Two of these run across under a robot's removable rack and set it on the deck of the base. Take the middle of the bearer, at deck height, as datum. The deck is only 344 mm wide, while the rack's posts stand at 247 mm to each side, so up to 150 N comes down at each end beyond the deck. The rack's lowest shelf, 1.5 mm stainless sheet 532 mm wide, lies 14.5 mm above the deck and stays joined to the bearer for good. M8 socket screws go down into the deck at x ±150, put in from above through 15 mm holes in the shelf. Under one of the two bearers, 6 mm dowels stand 7 mm proud of the deck at x 110 and −80; the rack must drop over them without jamming and always return to the same place. The rack is wiped daily and must not rust. That makes 400 a year.

A channel with its back on the deck and its legs up to the shelf becomes a closed box once it is welded on. It is laser-cut from 1.5 mm 304 and folded, 40 mm wide, 14.5 high and 520 long, so it reaches past the posts.

The bending is worst at the deck's edge, x 172: 150 N x 75 mm = 11 N m. With the shelf as its top flange the box has a section modulus of about 850 mm³, so the stress is some 13 MPa.

The M8 screws pass through 9 mm holes in the back. One dowel has a round 6.4 mm hole and places the rack. The other has a slot 10 mm long and 6.4 wide, which only stops it turning, so small errors in pitch can't jam it. Both bearers get the same holes, which keeps them one part. Edges are brushed round by 0.3 mm.

CAD program (CadQuery, mm):

```python
"""Rack bearer."""

import cadquery as cq

EDGE_BREAK = 0.3
CLEARANCE = 28
PLATE_T = 4
FLOOR = CLEARANCE + PLATE_T
WALL_H = 142
CEILING = FLOOR + WALL_H
TOP_T = 3
TOP = CEILING + TOP_T
PILLAR_H = 92
DECK_T = 5
DECK_Z = TOP + PILLAR_H
RACK_PITCH = 300
DOWEL_D = 6
DOWEL_X = (110, -80)  # unequal, so that the rack can't seat back to front
LOW_SHELF = 290
LOW_T = 1.5
STIFFENER_W = 40
BEARER_L = 520
BEARER_H = LOW_SHELF - LOW_T - DECK_Z - DECK_T
CLEAR = {3: 3.4, 4: 4.5, 5: 5.5, 6: 6.6, 8: 9}


def channel(length, width, height, t):
    """U section along x with its back on the XY plane, bent with an inner radius of t."""
    inside = (
        cq.Workplane("XY", origin=(0, 0, t))
        .box(length, width - 2 * t, height - t, centered=(True, True, False))
        .edges("|X and <Z")
        .fillet(t)
    )
    return (
        cq.Workplane("XY")
        .box(length, width, height, centered=(True, True, False))
        .edges("|X and <Z")
        .fillet(2 * t)
        .cut(inside)
    )


edge = EDGE_BREAK

# Rounds the edges where the cut faces of the sheet meet its two sides
bearer = (
    channel(BEARER_L, STIFFENER_W, BEARER_H, LOW_T)
    .edges("(>Z and |X) or ((<X or >X) and (not >Z))")
    .fillet(edge)
)

rack_holes = (
    cq.Workplane("XY")
    .pushPoints([(-RACK_PITCH / 2, 0), (RACK_PITCH / 2, 0)])
    .circle(CLEAR[8] / 2)
    .extrude(LOW_T)
)

# one dowel places the rack, the other clocks it
dowel_hole = cq.Workplane("XY").center(DOWEL_X[0], 0).circle(DOWEL_D / 2 + 0.2).extrude(LOW_T)
dowel_slot = cq.Workplane("XY").center(DOWEL_X[1], 0).slot2D(DOWEL_D + 4, DOWEL_D + 0.4).extrude(LOW_T)

result = bearer.cut(rack_holes).cut(dowel_hole).cut(dowel_slot)
```
